Three round flanges on the tub of a robotic mower, two for its gearmotors and one for its body joint, must keep out rain and hose water, which takes 6,000 seals a year. Each flange is 76 mm across with a 42 mm body through its middle, and is held by four 4.2 mm screws on a circle of 64 mm, at 45° to the axes. It faces a moulded pad with a sealing ring of 43 to 44 mm inside and 50 mm outside diameter and a 9 mm boss at each screw, and should end up 1 mm off that pad.

Water can enter along the body. One flat ring shuts that gap and covers the screw holes too. EPDM stands weather and water for years. Flat sheet cut on a steel-rule die needs no mould.

The sheet is 1.2 mm thick. Tightened to the 1 mm gap it is squeezed by 17%, enough to take up the unevenness of a moulded pad.

The outside matches the flange at 76 mm. The bore is 42.4 mm, so the 42 mm body centres the gasket with 0.2 mm to spare all round and the rubber covers the whole sealing ring. Four 4.6 mm holes clear the screws, and the rubber between them keeps the gasket in one piece for handling. It is the same on both faces, so it can't be fitted wrong way round.

The model, in build123d:

```python
"""Flange gasket."""

import math
from build123d import *

CLEAR = {2.9: 3.3, 3.5: 3.9, 4.2: 4.6}
PAD_BORE = 42.4
PAD_CIRCLE = 64
FLANGE_D = 76
GASKET_SHEET = 1.2


def around(radius, count, start=0):
    return [(radius * math.cos(a), radius * math.sin(a)) for a in (math.radians(start + k * 360 / count) for k in range(count))]


FLANGE_SCREWS = around(PAD_CIRCLE / 2, 4, 45)

with BuildPart() as gasket:
    with BuildSketch():
        Circle(FLANGE_D / 2)
        Circle(PAD_BORE / 2, mode=Mode.SUBTRACT)
        with Locations(FLANGE_SCREWS):
            Circle(CLEAR[4.2] / 2, mode=Mode.SUBTRACT)
    extrude(amount=GASKET_SHEET)

result = gasket.part
```
